- Covers the three front sensor heads on a driverless van's roof.
- Datum: road under the front axle; x rearward, y right, z up. The roof is level at z 1,927 and falls away toward the windscreen; its surface is issued.
- Front head: x 584–790, y ±62, z 1,947–2,015. It looks forward through y ±46, z 1,967–2,009.
- Side heads: x 843–947, y ±593 to ±687, up to z 1,993. They look outward at x 871 and 919, z 1,969.
- Clear panes will be bonded over the openings from outside.
- 4.8 mm tapping screws come up through 6 mm holes in the roof at (790, ±190), (780, ±440) and (900, ±440).
- Nothing above z 2,250.
- Wind at 120 km/h, rain, sun, car washes, -30 to 60 °C.
- It must come off for sensor service.
- 2,000 a year.

Three separate covers would leave six ends facing the wind and more edges to seal. One low bar joins them, rising to a hood in the middle and a pod at each end, to about z 2,050.

It is injection moulded in PA6 with an even 3.7 mm wall; its toughness at -30 °C is to be tested. From the middle to the tip is about 740 mm, or 200 wall thicknesses, so the tool needs several gates. The mould opens upward. The front window and the two side windows face across that direction, so slides form them.

The front window is 196 × 56 mm and the side ones 126 × 54 mm, larger than the sensors' views, with rounded corners.

Six bosses reach down to the roof over the screw holes. They start at 9.5 mm diameter with a 3.8 mm pilot, and both have draft. The lower edge is cut to the roof's surface so that a thin sealing bed closes it.

PA6 moves against the steel roof by about 0.07 mm per metre and kelvin: at y ±440 that is 1.5 mm from 20 down to -30 °C, and between dry and moist it changes by about 0.6%, or 2.6 mm more. The roof's round 6 mm holes leave only 0.6 mm round a 4.8 mm screw, so as drawn the screws bind. The roof's designer is therefore asked to make all six holes slots of 6 × 16 mm, long across the van and centred on the same points; they leave 5.6 mm each way for these 4.1 mm. Neither the 9.5 mm bosses nor the screw heads cover such a slot, so each screw also needs a 30 mm steel washer, bedded on butyl against the roof's underside, to keep water out of the cabin. When the cover has moved by 4.1 mm, the washer still laps the slot's end by 2.9 mm. The screws are tightened only until the washers seat, so that the cover can still slide. The model still lacks both the slots and these washers.

CAD program (build123d, mm):

```python
"""Sensor plinth."""

import math
from functools import cache, wraps
from build123d import *
from build123d.topology import SkipClean

SIDES = (1, -1)
Y = Vector(0, 1, 0)
Z = Vector(0, 0, 1)


def sin(degrees):
    return math.sin(math.radians(degrees))


def cos(degrees):
    return math.cos(math.radians(degrees))


def winding(points):
    return math.copysign(1, sum(p[0] * q[1] - p[1] * q[0] for p, q in zip(points, points[1:] + points[:1])))


def profile(points, radius=0):
    """A face in XY. A corner is (x, y) or (x, y, its radius); (x, y, "arc") is the middle of an arc between its neighbours."""
    nodes, points = [], points if winding(points) > 0 else points[::-1]
    for k, p in enumerate(points):
        before, after, r = points[k - 1], points[(k + 1) % len(points)], p[2] if len(p) > 2 else radius
        here = Vector(*p[:2])
        a, b = (Vector(*before[:2]) - here).normalized(), (Vector(*after[:2]) - here).normalized()
        half = a.get_angle(b) / 2
        if r == "arc" or not r or half > 89.9 or "arc" in (before[-1], after[-1]):
            nodes.append((here, r == "arc"))
        else:
            leg = r * cos(half) / sin(half)
            nodes += [(here + a * leg, False), (here + (a + b).normalized() * (r / sin(half) - r), True), (here + b * leg, False)]
    edges = []
    for k, (p, middle) in enumerate(nodes):
        q, next_middle = nodes[(k + 1) % len(nodes)]
        if middle:
            o = nodes[k - 1][0]
            edges.append(Edge.make_three_point_arc(o, p, q) if (p - o).cross(q - o).length > 0.01 * (q - o).length else Edge.make_line(o, q))
        elif not next_middle and (q - p).length > 1e-6:
            edges.append(Edge.make_line(p, q))
    return Face(Wire(edges))


def grown(points, by):
    """The outline moved outward."""
    turn, out = winding(points), []
    for k, p in enumerate(points):
        a, b = (Vector(*p[:2]) - Vector(*points[k - 1][:2])).normalized(), (Vector(*points[(k + 1) % len(points)][:2]) - Vector(*p[:2])).normalized()
        q = Vector(*p[:2]) + (a + b).cross(Z) * (turn * by / (1 + a.dot(b)))
        out.append((q.X, q.Y, *(max(r + by * math.copysign(1, a.cross(b).Z * turn), 0.5) if r else 0 for r in p[2:])))
    return out


def oblong(x0, x1, y0, y1, radius=0):
    return [(x0, y0, radius), (x1, y0, radius), (x1, y1, radius), (x0, y1, radius)]


def prism(outline, plane, low, high, radius=0):
    return Solid.extrude(plane.offset(low) * profile(outline, radius), plane.z_dir * (high - low))


def built(*features, less=(), then=()):
    """A part from its features, less its holes and pockets, with what stands in those."""
    with BuildPart() as part:
        add(list(features), clean=False)
        if less:
            add(list(less), mode=Mode.SUBTRACT, clean=False)
        if then:
            add(list(then), clean=False)
    return part.part


def unmerged(function):
    """The faces that its booleans give are kept as they come; the tiles of a sculpted skin don't merge."""
    @wraps(function)
    def call(*sizes, **named):
        before, SkipClean.clean = SkipClean.clean, False
        try:
            return function(*sizes, **named)
        finally:
            SkipClean.clean = before
    return call


def hand(point, side):
    """A point or direction of the right side, on either side."""
    x, y, z = point
    return Vector(x, side * y, z)


DRAFT = 1.5


def drafted(outline, plane, low, high, lean=DRAFT):
    """The outline at low, narrowing to high by the draft."""
    face = plane.offset(low) * profile(outline)
    return Solid.extrude_taper(face if face.normal_at().dot(plane.z_dir) * (high - low) > 0 else -face, plane.z_dir * (high - low), lean)


BOND = 0.04
SIDE_FOOT, SIDE_LEAN, SIDE_ARCS = (950, 250), -8, [(3600, 0), (2600, 9.5), (9400, 13.5), (135, 90)]
B_SEAM = 1440


def side_point(lean, depth=0):
    (y, z), start = SIDE_FOOT, SIDE_LEAN
    for radius, end in SIDE_ARCS:
        stop = min(lean, end)
        y, z, start = y + radius * (cos(stop) - cos(start)), z + radius * (sin(stop) - sin(start)), stop
    return y - depth * cos(lean), z - depth * sin(lean)


def shifted(points, dx, dy=0):
    return [(x + dx, y + dy, *more) for x, y, *more in points]


ROOF = side_point(90)[1]
WATERLINES = [
    (150, 0, -868, 135, 150, 908, 934, 932),
    (260, 0, -872, 135, 150, 918, 953, 953),
    (400, 0, -874, 135, 150, 926, 970, 970),
    (600, 0, -876, 135, 150, 932, 984, 984),
    (760, 0, -876, 135, 150, 934, 986, 986),
    (835, 10, -858, 130, 155, 932, 984, 984),
    (900, 60, -800, 120, 170, 924, 977, 977),
    (980, 130, -706, 108, 190, 908, 960, 961),
    (1040, 190, -626, 98, 205, 884, 938, 941),
    (1062, 205, -590, 85, 210, 858, 920, 934),
    (1080, 205, -566, 75, 215, 836, 900, 931),
    (1140, 200, -562, 75, 220, 832, 892, 921),
    (1200, 195, -548, 75, 225, 826, 884, 911),
    (1240, 190, -508, 90, 225, 820, 877, 904),
    (1275, 185, -430, 135, 200, 815, 871, 899),
    (1305, 170, -345, 190, 140, 812, 866, 896),
    (1400, 130, -215, 185, 120, 803, 853, 885),
    (1600, 60, 48, 165, 110, 782, 824, 858),
    (1800, 5, 326, 135, 105, 756, 790, 826),
    (1862, 0, 420, 125, 105, 744, 772, 809),
    (1900, 0, 485, 118, 105, 716, 742, 775),
    (ROOF, 0, 570, 105, 105, 670, 706, 722),
    (ROOF, 0, 700, 80, 105, 630, 662, 668),
    (ROOF, 0, 840, 50, 105, 590, 614, 618)]
CAB_END, CAB_COLUMNS, CAB_ROWS = B_SEAM + 20, 9, len(WATERLINES) - 2
SHOULDER, BROW = [0, 0, 0, 0, 0, 16, 16, 16, 0, 0], [0, 0, 0, 0, 0, 14, 28, 0, 0, 0]


def spline(points, t):
    """A cubic B-spline that ends on its first and last point."""
    k = min(max(int(t), 0), len(points) - 2)
    f, b, c = t - k, points[k], points[k + 1]
    a = points[k - 1] if k else [2 * p - q for p, q in zip(b, c)]
    d = points[k + 2] if k < len(points) - 2 else [2 * q - p for p, q in zip(b, c)]
    w = ((1 - f) ** 3, 3 * f ** 3 - 6 * f * f + 4, -3 * f ** 3 + 3 * f * f + 3 * f + 1, f ** 3)
    return [(w[0] * p + w[1] * q + w[2] * r + w[3] * s) / 6 for p, q, r, s in zip(a, b, c, d)]


@cache
def waterline(v):
    z, rise, nose, sweep, corner, front, door, side = spline(WATERLINES, v)
    turn = nose + sweep
    start = turn + corner
    span = CAB_END - start
    plan = [(nose + 0.1 * sweep, -0.3 * front), (nose - 0.05 * sweep, 0), (nose + 0.1 * sweep, 0.3 * front), (nose + 0.42 * sweep, 0.6 * front), (nose + 0.8 * sweep, front - corner), (turn + 0.1 * corner, front - 0.15 * corner),
            (start, front + 0.15 * (door - front)), (start + 0.15 * span, front + 0.65 * (door - front)), (start + 0.4 * span, door), (start + 0.7 * span, (door + 5 * side) / 6), (CAB_END, side)]
    return [(x, y, z + rise * max((x - turn) / (CAB_END - turn), 0)) for x, y in plan]


@cache
def cab_frame(u, v):
    """Point and outward normal: u runs from the middle of the nose to the rear (negative on the left), v up through the waterlines."""
    def point(u, v):
        x, y, z = spline(waterline(v), abs(u) + 1)
        return Vector(x, math.copysign(y, u), z)
    return point(u, v), (point(u, v + 0.001) - point(u, v - 0.001)).cross(point(u + 0.001, v) - point(u - 0.001, v)).normalized()


def creases(u, v):
    """The shoulder's edge lies on waterline 9, the brow's on 12."""
    shoulder = max(v - 7, 0) ** 2 / 4 if v < 9 else max(10 - v, 0)
    brow = max(v - 10, 0) ** 2 / 4 if v < 12 else max(1 - (v - 12) ** 2 / 9, 0)
    return math.copysign(spline(list(zip(SHOULDER)), abs(u))[0] * shoulder + spline(list(zip(BROW)), abs(u))[0] * brow, u)


def cab_point(u, v, depth=0, sink=0):
    point, normal = cab_frame(u, v)
    return point - normal * depth + Y * (creases(u, v) - sink)


def poles(a, b, c, d):
    """Of the cubic through four evenly spaced points."""
    return [a, (b * 18 - a * 5 - c * 9 + d * 2) / 6, (c * 18 - d * 5 - b * 9 + a * 2) / 6, d]


def cab_edge(start, end, depth, sink=0):
    return poles(*(cab_point(start[0] + (end[0] - start[0]) * k / 3, start[1] + (end[1] - start[1]) * k / 3, depth, sink) for k in range(4)))


def cab_tiles(patch, depth, sink=0):
    u0, u1, v0, v1 = patch
    return [Face.make_bezier_surface([poles(*column) for column in zip(*(cab_edge((u, v + k / 3), (u + 1, v + k / 3), depth, sink) for k in range(4)))]) for u in range(u0, u1) for v in range(v0, v1)]


def cab_rim(patch):
    """The four sides of a patch (bottom, rear or right, top, front or left), each as its steps."""
    u0, u1, v0, v1 = patch
    return [[((u, v0), (u + 1, v0)) for u in range(u0, u1)], [((u1, v), (u1, v + 1)) for v in range(v0, v1)], [((u + 1, v1), (u, v1)) for u in range(u1 - 1, u0 - 1, -1)], [((u0, v + 1), (u0, v)) for v in range(v1 - 1, v0 - 1, -1)]]


def cab_lid(steps, depth):
    edges = [Edge.make_bezier(*cab_edge(*step, depth)) for step in steps]
    return Face(Wire([*edges, Edge.make_line(edges[-1] @ 1, edges[0] @ 0)]))


@cache
def cab_solid(depth, first_row=0, last_row=CAB_ROWS):
    """All that lies deeper than this, between two waterlines."""
    patch = (-CAB_COLUMNS, CAB_COLUMNS, first_row, last_row)
    bottom, rear, top, _ = cab_rim(patch)
    roof = [cab_lid(top, depth)] if last_row == CAB_ROWS else []
    edges = [cab_edge(*step, depth) for step in bottom + rear + ([] if roof else top) if min(step[0][0], step[1][0]) >= 0]
    return Solid(Shell(cab_tiles(patch, depth) + roof + [Face.make_bezier_surface([e, [hand(p, -1) for p in e]]) for e in edges]))


FRONT_LIDAR_X = 765
BAR_SCREWS = [(x, s * y) for s in SIDES for x, y in ((790, 190), (780, 440), (900, 440))]
BOSS = 9.5
PILOT = 3.8
BOSS_DRAFT = 0.55
PILOT_DRAFT = 0.3


def boss_set(places, long, under, wall):
    """Screw bosses that reach from these places to the back of a moulding, and their pilot holes."""
    cones = lambda d, draft, room: [at * Solid.make_cone(d / 2, d / 2 + long * math.tan(math.radians(draft)), long) & room for at in places]
    return cones(BOSS, BOSS_DRAFT, under(wall / 2)), cones(PILOT, -PILOT_DRAFT, under(wall - 0.5))


COVER = 3.7
ROOF_FOOT = 1870
HOOD_TOP = 2046
ROOF_BAR = [
    (0, (464, ROOF_FOOT), (476, 1930), (492, 1946), (600, 1952), (780, 1955), (900, 1952), (945, 1938), (975, ROOF_FOOT)),
    (220, (472, ROOF_FOOT), (484, 1930), (500, 1946), (610, 1952), (780, 1955), (905, 1952), (950, 1938), (978, ROOF_FOOT)),
    (400, (496, ROOF_FOOT), (508, 1928), (524, 1944), (630, 1950), (785, 1954), (925, 1953), (968, 1940), (992, ROOF_FOOT)),
    (480, (518, ROOF_FOOT), (530, 1927), (546, 1943), (645, 1954), (795, 1966), (950, 1966), (984, 1950), (1002, ROOF_FOOT)),
    (590, (552, ROOF_FOOT), (563, 1924), (580, 1944), (675, 1986), (800, 2048), (968, 2038), (992, 2020), (1010, ROOF_FOOT)),
    (680, (582, ROOF_FOOT), (592, 1922), (608, 1943), (688, 1990), (800, 2054), (968, 2042), (992, 2024), (1010, ROOF_FOOT)),
    (712, (592, ROOF_FOOT), (601, 1918), (616, 1937), (692, 1982), (801, 2048), (966, 2038), (991, 2020), (1010, ROOF_FOOT)),
    (722, (594, ROOF_FOOT), (604, 1900), (620, 1914), (696, 1952), (803, 2010), (964, 2005), (990, 1992), (1010, ROOF_FOOT)),
    (738, *((x, ROOF_FOOT - 10) for x in (596, 608, 624, 700, 805, 962, 989, 1010)))]
BAR_TAPER = 0.00014  # it narrows toward the front by this share of y for each millimetre


def cover(plan, low, top, draft, radius, slopes=(), wall=0):
    """A drafted hump with sloping faces (point, normal) and rounded edges; with a wall, its inside."""
    solid = drafted(grown(plan, -wall / cos(draft)) if wall else plan, Plane.XY, low, top - wall, draft)
    for point, normal in slopes:
        solid = solid.split(Plane(Vector(point), z_dir=Vector(normal)).offset(-wall), Keep.BOTTOM)
    sharp = lambda e: len({tuple(round(c, 2) for c in f.normal_at(e @ 0.5)) for f in solid.faces() if any(e.is_same(g) for g in f.edges())}) > 1
    return solid.fillet(radius - wall, [e for e in solid.edges() if min((e @ 0).Z, (e @ 1).Z) > low + 1 and sharp(e)])


def bar_point(u, v, depth=0):
    """u runs from the middle outward (negative on the left), v from the front to the rear."""
    def point(u, v):
        rows = [spline([(x, y * (1 - BAR_TAPER * (ROOF_BAR[-1][-1][0] - x)), z) for x, z in points], v) for y, *points in ROOF_BAR]
        x, y, z = spline([(rows[1][0], -rows[1][1], rows[1][2]), *rows], abs(u) + 1)
        return Vector(x, math.copysign(y, u), z)
    return point(u, v) - (point(u, v + 0.01) - point(u, v - 0.01)).cross(point(u + 0.01, v) - point(u - 0.01, v)).normalized() * depth


@cache
@unmerged
def roof_bar(depth=0):
    """With the front lidar's hood, down to a flat foot inside the roof."""
    wide, long = len(ROOF_BAR) - 1, len(ROOF_BAR[0]) - 2
    edge = lambda u, v, du, dv: poles(*(bar_point(u + du * k / 3, v + dv * k / 3, depth) for k in range(4)))
    tiles = [Face.make_bezier_surface([poles(*column) for column in zip(*(edge(u, v + k / 3, 1, 0) for k in range(4)))]) for u in range(-wide, wide) for v in range(long)]
    rim = [edge(u, v, 1, 0) for u in range(-wide, wide) for v in (0, long)] + [edge(u, v, 0, 1) for u in (-wide, wide) for v in range(long)]
    under = [[Vector(p.X, p.Y, ROOF_FOOT - 30) for p in side] for side in rim]
    foot = Face(Wire([Edge.make_bezier(*side) for side in under]))
    return Solid(Shell([*tiles, *(Face.make_bezier_surface(list(pair)) for pair in zip(rim, under)), foot])) + front_hood(depth)


def front_hood(wall=0):
    plan = shifted([(-224, -146, 128), (150, -116, 70), (150, 116, 70), (-224, 146, 128)], FRONT_LIDAR_X)
    return cover(plan, ROOF - 10, HOOD_TOP, 9, 25, [((FRONT_LIDAR_X + 18, 0, HOOD_TOP), (sin(42), 0, cos(42)))], wall)


def roof_under():
    return cab_solid(-BOND, 18)


HOOD_WINDOW = oblong(-98, 98, 1962, 2018, 12)
POD_WINDOW = oblong(828, 954, 1946, 2000, 12)


def hood_window(by=0):
    return prism(grown(HOOD_WINDOW, by), Plane.YZ, 400, FRONT_LIDAR_X - 120)


def pod_window(side=1, by=0):
    return prism(grown(POD_WINDOW, by), Plane.XZ, *sorted((-side * 690, -side * 900)))


def cover_bosses(points, inside):
    """They stand on the roof, on butyl washers, for screws from the cabin."""
    return boss_set([Pos(x, y, ROOF) for x, y in points], 70, inside, COVER)


@cache
@unmerged
def make_sensor_plinth():
    cones, pilots = cover_bosses(BAR_SCREWS, roof_bar)
    shell = built(roof_bar(), less=[roof_bar(COVER), roof_under(), hood_window(), *map(pod_window, SIDES)])
    return built(shell, *cones, less=pilots)


result = make_sensor_plinth()
```
